The grille is the face plate on a toy robot's nose, and it also holds the frame behind it in place. Its back rests on that frame's flat front, about 26 x 16 mm, which is taken as zero. The frame has two 2.4 mm holes, 11 mm apart on the vertical centre line, and a 5.8 mm hole between them. Two round bumps, 3.7 mm across at that front, stand 0.1 mm out of it, centred 12.2 mm to each side and 4.2 mm below the middle. Behind it the nose has a 5 mm hole, with a flat inner seat 4.5 mm behind zero. A gear turns 6.6 mm behind zero, and nothing may touch it. No finger can reach that inner seat, yet a child must push the grille on and pull it off by hand, again and again as models are rebuilt. It needs to look like a vehicle's grille. Quantity: 100,000 a year.

Repeated snapping decides the material. Acetal bends and recovers, so plate and latch can be one moulding.

The latch is a split peg of 4.96 mm that starts from the floor of a hollow 1 mm deep in the back. That makes its prongs 5.55 mm long up to the barbs and keeps the tip 6.15 mm behind zero, clear of the gear. Each barb catches 0.3 mm. Feet brace the first 1 mm of the prongs, so they bend over the 4.95 mm from there to the barbs' crests. A prong is 1.13 mm thick, and its round back lies 0.67 mm from its neutral axis. Pushing it in that far strains it by about 3 x 0.67 x 0.3 / 4.95² = 2.5%, which acetal stands many times. The barbs' backs slope at about 47 degrees, so a straight pull frees them; the force is still to be tested.

A round latch alone would let the plate turn. Two 2.3 mm pegs in the frame's outer holes keep it square. The plate is 20.4 x 18.2 mm and 2.6 mm deep, with bevelled edges and four upright grooves for the look. The bumps on the frame set its width: they come within 12.2 - 1.85 = 10.35 mm of the middle. Each side of the plate ends at 10.2 mm, 0.15 mm short of a bump, and the outer pegs let it shift by only 0.05 mm. A plate 21.2 mm wide would lap about 0.25 mm over each bump and stand 0.1 mm off the flat front.

The part in FreeCAD (millimetres):

```python
"""Grille."""

import math
import FreeCAD as App
import Part
from FreeCAD import Vector

HOLE = 5
PLAY, SLIP = 0.2, 0.04  # the two outer pegs are half of PLAY smaller than their holes, and the latch is SLIP smaller than its own
LEAD_IN = 0.3
BARB = 0.3
BARB_LAND = 0.3
HEAD_ROUND = 0.4
NOSE_ANGLE = 22
RELEASE_RAMP, SHORT_HEAD = 0.4, 1.6  # barbs that no finger can reach let go by a ramp
GRILLE_SPLIT = 2.7
WALL = 1.4
GRILLE_SIZE, GRILLE_RIM, GRILLE_FACE, GRILLE_DEPTH = (20.4, 18.2), 1.3, (16, 13.8), 2.6  # the plate fits between the frame's two bumps
GROOVES, GROOVE_PITCH, GROOVE_SIZE, GROOVE_DEPTH = 4, 3.1, (1.4, 9.2), 0.4
GRILLE_PEG_D, GRILLE_PEG_PITCH, GRILLE_PEG_LENGTH = 2.4, 11, 2
GRILLE_BLEND = 3
GRILLE_HOLLOW, GRILLE_LATCH, PRONG_FOOT = 1, 5.55, (1.45, 4.6)  # its split peg goes through the frame and snaps behind the nose's wall, and a pull frees it for the next model


def rectangle(width, height, x, z):
    """A rectangular wire centred on (x, 0), at height z."""
    w, h = width / 2, height / 2
    corners = [(-w, -h), (w, -h), (w, h), (-w, h), (-w, -h)]
    return Part.makePolygon([Vector(x + px, py, z) for px, py in corners])


def rounded_rectangle(width, height, radius, z):
    """A wire with rounded corners, centred on the Z axis at height z."""
    x, y = width / 2 - radius, height / 2 - radius
    edges = []
    start = Vector(-x, -y - radius, z)
    for cx, cy, angle in ((x, -y, -90), (x, y, 0), (-x, y, 90), (-x, -y, 180)):
        a, b, c = [
            Vector(cx + radius * math.cos(math.radians(t)), cy + radius * math.sin(math.radians(t)), z)
            for t in (angle, angle + 45, angle + 90)
        ]
        edges += [Part.LineSegment(start, a).toShape(), Part.Arc(a, b, c).toShape()]
        start = c
    return Part.Wire(edges)


def turned(profile):
    """A solid of revolution about Z, from (radius, z) points."""
    points = [Vector(0, r, z) for r, z in profile]
    face = Part.Face(Part.makePolygon(points + points[:1]))
    return face.revolve(Vector(0, 0, 0), Vector(0, 0, 1), 360)


def peg(diameter, length):
    """Stands on z = 0, with a lead-in at its tip."""
    r = diameter / 2
    return turned([(0, 0), (r, 0), (r, length - LEAD_IN), (r - LEAD_IN, length), (0, length)])


def split_peg(diameter, length, head, gap, barb=BARB, ramp=0, spring=0, root_gap=None):
    """Stands on z = 0: two prongs with barbs on +X and -X. Each barb is the peg's own circle moved out, so that its corners bend the prong no further than its middle.
    spring: how far each prong swells toward its barb, to rub in the hole."""
    r, tip, root_gap = diameter / 2, length + head, root_gap or gap
    crest = length + ramp + BARB_LAND
    back = [(r - barb - spring, length / 4), (r - barb + spring, length)] if spring else [(r - 2 * barb, length - ramp / 2)] if ramp else []
    nose = r - (tip - HEAD_ROUND - crest) * math.tan(math.radians(NOSE_ANGLE))
    outline = [*back, (r, length + ramp), (r, crest), (nose, tip - HEAD_ROUND), (nose - HEAD_ROUND, tip)]
    barbs = turned([(0, outline[0][1]), *outline, (0, tip)])
    prongs = Part.makeCylinder(r, length).multiFuse([barbs.translated(Vector(x, 0, 0)) for x in (-barb, barb)])
    bend = 0.1 + root_gap / 2
    points = [
        Vector(x, -diameter, z)
        for x, z in ((-root_gap / 2, bend), (-gap / 2, tip), (gap / 2, tip), (root_gap / 2, bend))
    ]
    root = Part.Arc(points[-1], Vector(0, -diameter, 0.1), points[0]).toShape()
    slot = Part.Face(Part.Wire(Part.makePolygon(points).Edges + [root]))
    return prongs.cut(slot.extrude(Vector(0, 2 * diameter, 0))).removeSplitter()


rim = Part.Face(rounded_rectangle(*GRILLE_SIZE, 0.6, 0)).extrude(Vector(0, 0, GRILLE_RIM))
slope = Part.makeLoft(
    [rounded_rectangle(*GRILLE_SIZE, 0.6, GRILLE_RIM), rounded_rectangle(*GRILLE_FACE, 1.5, GRILLE_DEPTH)], True, True
)
grille = rim.fuse(slope).removeSplitter()
grille = grille.makeFillet(GRILLE_BLEND, [e for e in grille.Edges if e.CenterOfMass.z > GRILLE_DEPTH - 0.01])

cuts = []
inset = 2 * GROOVE_DEPTH * math.tan(math.radians(15))
for i in range(GROOVES):
    x = (i - (GROOVES - 1) / 2) * GROOVE_PITCH
    top = rectangle(*GROOVE_SIZE, x, GRILLE_DEPTH)
    bottom = rectangle(GROOVE_SIZE[0] - inset, GROOVE_SIZE[1] - inset, x, GRILLE_DEPTH - GROOVE_DEPTH)
    cuts.append(Part.makeLoft([top, bottom], True, True))

# hollow back, with the latch between two shouldered pegs that keep it square
width, height = GRILLE_SIZE[0] - 2 * WALL, GRILLE_SIZE[1] - 2 * WALL
inset = GRILLE_HOLLOW * math.tan(math.radians(30))
cuts.append(Part.makeLoft(
    [
        rounded_rectangle(width, height, 1, 0),
        rounded_rectangle(width - 2 * inset, height - 2 * inset, 1 - inset, GRILLE_HOLLOW),
    ],
    True,
    True,
))
grille = grille.cut(cuts)

fittings = []
for y in (-GRILLE_PEG_PITCH / 2, GRILLE_PEG_PITCH / 2):
    fittings.append(peg(GRILLE_PEG_D - PLAY / 2, GRILLE_PEG_LENGTH).translated(Vector(0, y, 0)))
    fittings.append(Part.makeCylinder(GRILLE_PEG_D / 2 + 0.4, GRILLE_HOLLOW, Vector(0, y, -GRILLE_HOLLOW)))
latch = split_peg(HOLE - SLIP, GRILLE_LATCH, SHORT_HEAD, GRILLE_SPLIT, BARB + SLIP / 2, RELEASE_RAMP)
fittings.append(latch.translated(Vector(0, 0, -GRILLE_HOLLOW)))
for x in (-GRILLE_SPLIT / 2 - PRONG_FOOT[0], GRILLE_SPLIT / 2):
    fittings.append(Part.makeBox(*PRONG_FOOT, GRILLE_HOLLOW, Vector(x, -PRONG_FOOT[1] / 2, -GRILLE_HOLLOW)))
fittings = [f.rotated(Vector(0, 0, 0), Vector(1, 0, 0), 180) for f in fittings]

result = grille.multiFuse(fittings).removeSplitter()
Part.show(result)
```
